- Carries a laser diode between barrel and focusing head, and takes its heat (under 0.1 W) and current.
- Datum: the barrel's front face; forward is plus.
- Barrel: 22 mm outside, tapped M18 × 0.75, 10 mm deep.
- Head: 20.3 mm sleeve from 1.7 to 7 mm, then M18 × 0.5 to 12.6 mm. It may come 0.5 mm closer, then must stop. O-ring 18.5 × 1, squeezed 20 %.
- Focus spring: 11 mm outside, seat at -1 mm.
- Diode: flange 5.6 × 1.2 mm, back at -3.5 mm; welded brim in front, 4.4 mm across, must carry no load. A ring, M9 × 0.5 and 2.3 mm thick, clamps the flange from behind.
- Driver board: 14.8 mm wide, end at -6 mm.
- Contact pin: 1 mm, knurled to 1.1 mm, pressed in 3 mm deep; it lies on the board's face, 5.8 mm to the side of the laser's axis and 0.9 mm above it.
- 20,000 a year.

Brass C360 carries heat and current, and it cuts cleanly into fine threads. The part is turned from 22 mm bar, whose full diameter remains as a 1.2 mm flange. The flange seats on the barrel and stops the head after its 0.5 mm.

The diode's seat is 5.64 mm, a slip fit that only centres it. It is 0.7 mm deep, so the flange stands 0.5 mm proud and the ring bears on nothing else. The beam hole is 4.6 mm: it clears the brim and leaves 8 mm² of shoulder. Seat and M9 thread are bored in one chucking, with a relief between them for a square clamp.

Behind, a 15 mm well only 2.5 mm deep takes the board's end and leaves the diode's leads open for soldering. The pin's hole is 0.95 mm.

In front, an 11.5 mm recess guides the spring. The O-ring groove is 18.7 mm, which leaves the cord 0.8 mm. Two 1.5 mm holes in the front face take a pin spanner.

The part in OpenSCAD (millimetres):

```openscad
// Diode holder. Origin: the back of the flange.

$fn = 96;
eps = 0.01;

BODY_D = 22;
FLANGE_T = 1.2;
HOLDER_THREAD = [18, 0.75];
FOCUS_THREAD = [18, 0.5];
GLAND_D = 18.7;
GLAND_W = 1.3;
LAND_D = 20.1;
DRIVER_T = 0.8;
HOLDER_BACK = 8.5;
HOLDER_FRONT = 13;
LAND_END = 6;
HEAD_GLAND = 3.8;
WELL_D = 15;  // shallow, so that the diode's leads are soldered in the open
WELL_Z = -6;
DIODE_D = 5.6;
DIODE_T = 1.2;
DIODE_Z = -3.5;  // the back of its flange, in a slip seat
DIODE_PLAY = 0.04;
BEAM_HOLE = 4.6;  // it clears the brim, so that the holder's shoulder bears on the flange alone
DIODE_PROUD = 0.5;  // the flange stands out of its seat, so that the diode ring bears on it alone
DIODE_RELIEF = [9.2, 1.1];
DIODE_THREAD = [9, 0.5];
PLUS_D = 1;
PLUS_HOLE = 0.95;
PLUS_SUNK = 3;
PLUS_X = 5.8;
RECESS_D = 11.5;
RECESS_Z = -1;
SPANNER_HOLE = 1.5;  // a pin spanner screws the holder in
SPANNER_DEPTH = 3;
SPANNER_SPAN = 14.5;
PLUS_AT = [PLUS_X, (DRIVER_T + PLUS_D) / 2, WELL_Z];

// (diameter, z) corners
HOLDER_OUT = [
    [HOLDER_THREAD[0] - 1, -HOLDER_BACK],
    [HOLDER_THREAD[0], 0.5 - HOLDER_BACK],
    [HOLDER_THREAD[0], 0],
    [BODY_D, 0],
    [BODY_D, FLANGE_T],
    [LAND_D, FLANGE_T],
    [LAND_D, LAND_END],
    [FOCUS_THREAD[0], LAND_END],
    [FOCUS_THREAD[0], HOLDER_FRONT - 0.4],
    [FOCUS_THREAD[0] - 0.8, HOLDER_FRONT]
];
SEAT_MOUTH = DIODE_Z + DIODE_PROUD;
HOLDER_IN = [
    [WELL_D, -HOLDER_BACK],
    [WELL_D, WELL_Z],
    [DIODE_THREAD[0], WELL_Z],
    [DIODE_THREAD[0], SEAT_MOUTH],
    [DIODE_D + DIODE_PLAY, SEAT_MOUTH],
    [DIODE_D + DIODE_PLAY, DIODE_Z + DIODE_T],
    [BEAM_HOLE, DIODE_Z + DIODE_T],
    [BEAM_HOLE, RECESS_Z],
    [RECESS_D, RECESS_Z],
    [RECESS_D, HOLDER_FRONT]
];
HOLDER_GROOVES = [  // relief, O-ring, relief
    [HOLDER_THREAD[0] - 1.1, -GLAND_W],
    [GLAND_D, HEAD_GLAND],
    [FOCUS_THREAD[0] - 0.8, LAND_END]
];

function reversed(list) = [for (i = [len(list) - 1 : -1 : 0]) list[i]];

module outline(corners) {
    polygon([for (c = corners) [c[0] / 2, c[1]]]);
}

module holder() {
    rotate_extrude()
        difference() {
            outline(concat(HOLDER_OUT, reversed(HOLDER_IN)));
            for (g = HOLDER_GROOVES)
                translate([g[0] / 2, g[1]])
                    square([BODY_D / 2, GLAND_W]);
            diode_relief();
        }
}

module diode_relief() {
    translate([0, SEAT_MOUTH - DIODE_RELIEF[1]])
        square([DIODE_RELIEF[0] / 2, DIODE_RELIEF[1]]);
}

module spanner_holes() {
    for (x = [-SPANNER_SPAN / 2, SPANNER_SPAN / 2])
        translate([x, 0, HOLDER_FRONT - SPANNER_DEPTH])
            cylinder(d = SPANNER_HOLE, h = SPANNER_DEPTH + eps);
}

module plus_hole() {
    translate(PLUS_AT - [0, 0, eps])
        cylinder(d = PLUS_HOLE, h = PLUS_SUNK + eps);
}

difference() {
    holder();
    spanner_holes();
    plus_hole();
}
```
